- Left side plate of a quadcopter's nose. It holds the pilot's camera and shields it when the nose hits something.
- Datum: x from the craft's centreline, y towards the tail, z up from the ground, mm.
- Camera: side face at x 10, tilt axis at y -91.5, z 20.5. It swings up to 20.2 ahead of that axis. A soft bush fills an 8 mm hole there.
- Floor plate: top at z 7.5, M3 screws from below at x 13.8, y -103 and -71.
- Deck: underside z 37, front edge y -81.7, M3 screw from above at x 13.8, y -77.5.
- Cross piece: end face at x 10.8, M2 thread at y -84.2, z 35.6.
- Side panel: inner face at x 16.9, M2 screw from outside at y -78.5, z 18.
- Another plate's edge lies at y -65.
- 3,000 a year, plus a mirrored twin.

Crash loads and short threads call for 7075-T6. Milling from plate suits 3,000 a year, with no die to pay for.

The plate is 6 mm thick and fills the space between cross piece and side panel, less 0.1 mm. Its front edge stops a flat wall at least 21 mm from the tilt axis, with the craft level or up to 75° nose down, so the wall meets metal before the camera at any camera tilt. A toe that reached as far but ended at z 12, with the edge falling back above it, would do only for a wall square to the craft: at 21° nose down it would stop the wall 16.6 mm from the axis, and a level camera reaches 19.7 mm, 3.1 mm too far. The fuller edge costs about 2.4 g. Check on the first pair that no metal shows in the camera's picture; if it does, deepen the inside bevel, which leaves the 21 mm as it is. The front edge is bevelled, 1.8 mm inside and 1 mm outside.

The top steps down to z 37 behind y -81.9, and the deck lies in that step. The three M3 holes are blind, with 6.5 mm of thread. The M2 screw for the cross piece is countersunk, since the side panel runs close outside.

Two windows save about 1.6 g. They leave 2.5 mm round the panel's M2 hole and 1.75 mm under the tip of the deck screw's hole. Their 1.7 mm corners suit a 3 mm cutter.

The part in build123d (millimetres):

```python
"""Left cheek. y and z are the craft's; x runs outward from the middle of the plate's thickness, which stands 13.8 from the craft's centreline."""

import functools
import math
from build123d import *

FOOT_H, PLATE_T, ARM_T, POST_H = 5, 2.5, 6, 21
ARM_Z = FOOT_H + PLATE_T
MIDDLE_Z = ARM_Z + ARM_T
FLOOR_Z = MIDDLE_Z + PLATE_T
TOP_Z = FLOOR_Z + POST_H
DECK_Z = TOP_Z + PLATE_T
M3 = 3
M3_CORE = 2.5
M2 = 2
M2_CLEAR = 2.2
M2_SINK = 4.5
DECK_FRONT = -81.7
CHEEK_T = 6
CHEEK_INNER_BEVEL = 1.8
CHEEK_OUTER_BEVEL = 1
CHEEK_STEP_Y = DECK_FRONT - 0.2
CHEEK_NOSE = [(-112.5, ARM_Z), (-112.5, 23.5), (-110.9, 29.2), (-107.8, 34.2), (-101.8, DECK_Z)]  # stops a flat wall 21 from the camera's axis, up to 75 degrees nose down
CHEEK_BACK = [(-72, DECK_Z), (-65.6, 24), (-65.6, ARM_Z)]
CHEEK_WINDOWS, CHEEK_WINDOW_R = [[(-84, 10.7), (-75.5, 10.7), (-75.5, 14.5), (-84, 14.5)], [(-84, 21.5), (-69.5, 21.5), (-71.5, 26.5), (-84, 26.5)]], 1.7
CHEEK_TOP_SCREW_Y, CHEEK_FOOT_SCREWS_Y, CHEEK_THREAD, CHEEK_DRILL = -77.5, (-103, -71), 6.5, 8
PIVOT_Y = -91.5
PIVOT_Z = 20.5
DAMPER_D = 8
BRIDGE_SCREW = (-84.2, 35.6)
SCOOP_SCREW = (-78.5, 18)


def neighbours(corners):
    """Each corner, with the directions to the one before and the one after."""
    points = [Vector(*c[:2]) for c in corners]
    return [(c, p, (points[k - 1] - p).normalized(), (points[(k + 1) % len(points)] - p).normalized()) for k, (c, p) in enumerate(zip(corners, points))]


def anticlockwise(corners):
    area = sum(a[0] * b[1] - b[0] * a[1] for a, b in zip(corners, corners[1:] + corners[:1]))
    return corners if area > 0 else corners[::-1]


def outline(corners, radius=0):
    """A face with straight sides. A corner (x, y, r) is rounded by r, the others by radius."""
    arcs = []
    for corner, p, back, on in neighbours(anticlockwise(corners)):
        r, half = corner[2] if len(corner) > 2 else radius, math.radians(back.get_angle(on)) / 2
        reach = r / math.tan(half)
        arcs.append((p + back * reach, p + (back + on).normalized() * (r / math.sin(half) - r), p + on * reach) if reach > 1e-6 else (p,))
    edges = []
    for arc, following in zip(arcs, arcs[1:] + arcs[:1]):
        edges += [Edge.make_three_point_arc(*arc)] if len(arc) > 1 else []
        edges.append(Edge.make_line(arc[-1], following[0]))
    return Face(Wire(edges))


def inset(corners, by):
    """The same outline with every side moved inward."""
    moved = []
    for corner, p, back, on in neighbours(anticlockwise(corners)):
        turn = on.cross(back).Z
        q = p + (back + on) * (by / turn)
        moved.append((q.X, q.Y, *(max(r - by * math.copysign(1, turn), 0.1) for r in corner[2:])))
    return moved


def rectangle(x0, x1, y0, y1, *radius):
    return [(x0, y0, *radius), (x1, y0, *radius), (x1, y1, *radius), (x0, y1, *radius)]


def tapered(low, z0, high, z1, plane=Plane.XY):
    """A solid with straight flanks between two outlines."""
    return Solid.make_loft([(plane.offset(z) * outline(c)).outer_wire() for c, z in ((low, z0), (high, z1))], ruled=True)


def prism(corners, start, end, plane=Plane.XY):
    return Solid.extrude(plane.offset(start) * outline(corners), plane.z_dir * (end - start))


def polar(r, degrees):
    return r * math.cos(math.radians(degrees)), r * math.sin(math.radians(degrees))


def on_arm(motor, angle, along, across=0, *rest):
    """A point given along and across a line at this angle, from a starting point (motor)."""
    (ax, ay), (bx, by) = polar(along, angle), polar(across, angle + 90)
    return (motor[0] + ax + bx, motor[1] + ay + by, *rest)


def turned(profile):
    """A solid about z from corners (radius, z)."""
    with BuildPart() as part:
        with BuildSketch(Plane.XZ):
            add(outline(profile))
        revolve(axis=Axis.Z)
    return part.part


CHEEK_PROFILE = CHEEK_NOSE + CHEEK_BACK


def cheek_bevel(size, x, way):
    """What the bevel takes off the nose's edge, on the face at x."""
    line = [(CHEEK_NOSE[0][0], ARM_Z - 5), *CHEEK_NOSE[1:4], on_arm(CHEEK_NOSE[4], math.degrees(math.atan2(CHEEK_NOSE[4][1] - CHEEK_NOSE[3][1], CHEEK_NOSE[4][0] - CHEEK_NOSE[3][0])), 30), (-50, ARM_Z - 5)]
    return prism(rectangle(-120, -82, 0, 45), x, x + way * size, Plane.YZ) - tapered(inset(line, size), x, anticlockwise(line), x + way * size, Plane.YZ)


def blind_thread(d, core, thread, drill):
    """A tapped blind hole, from z = 0 downward."""
    return turned([(0, 0), (d / 2, 0), (d / 2, -thread), (core / 2, -thread), (core / 2, -drill), (0, -drill - 0.3 * core)])


@functools.cache
def make_left_cheek():
    hole = blind_thread(M3, M3_CORE, CHEEK_THREAD, CHEEK_DRILL)
    with BuildPart() as part:
        with BuildSketch(Plane.YZ):
            add(outline(CHEEK_PROFILE))
            add(outline(rectangle(CHEEK_STEP_Y, -60, TOP_Z, DECK_Z + 1)), mode=Mode.SUBTRACT)
            add([outline(corners, CHEEK_WINDOW_R) for corners in CHEEK_WINDOWS], mode=Mode.SUBTRACT)
            with Locations((PIVOT_Y, PIVOT_Z)):
                Circle(DAMPER_D / 2, mode=Mode.SUBTRACT)
            with Locations(SCOOP_SCREW):
                Circle(M2 / 2, mode=Mode.SUBTRACT)
        extrude(amount=CHEEK_T / 2, both=True)
        add(cheek_bevel(CHEEK_OUTER_BEVEL, CHEEK_T / 2, -1), mode=Mode.SUBTRACT)
        add(cheek_bevel(CHEEK_INNER_BEVEL, -CHEEK_T / 2, 1), mode=Mode.SUBTRACT)
        with Locations(Pos(CHEEK_T / 2, *BRIDGE_SCREW) * Rot(0, 90, 0)):
            CounterSinkHole(M2_CLEAR / 2, M2_SINK / 2, counter_sink_angle=90)
        with Locations(Pos(0, CHEEK_TOP_SCREW_Y, TOP_Z), *[Pos(0, y, ARM_Z) * Rot(180, 0, 0) for y in CHEEK_FOOT_SCREWS_Y]):
            add(hole, mode=Mode.SUBTRACT)
    return part.part


result = make_left_cheek()
```
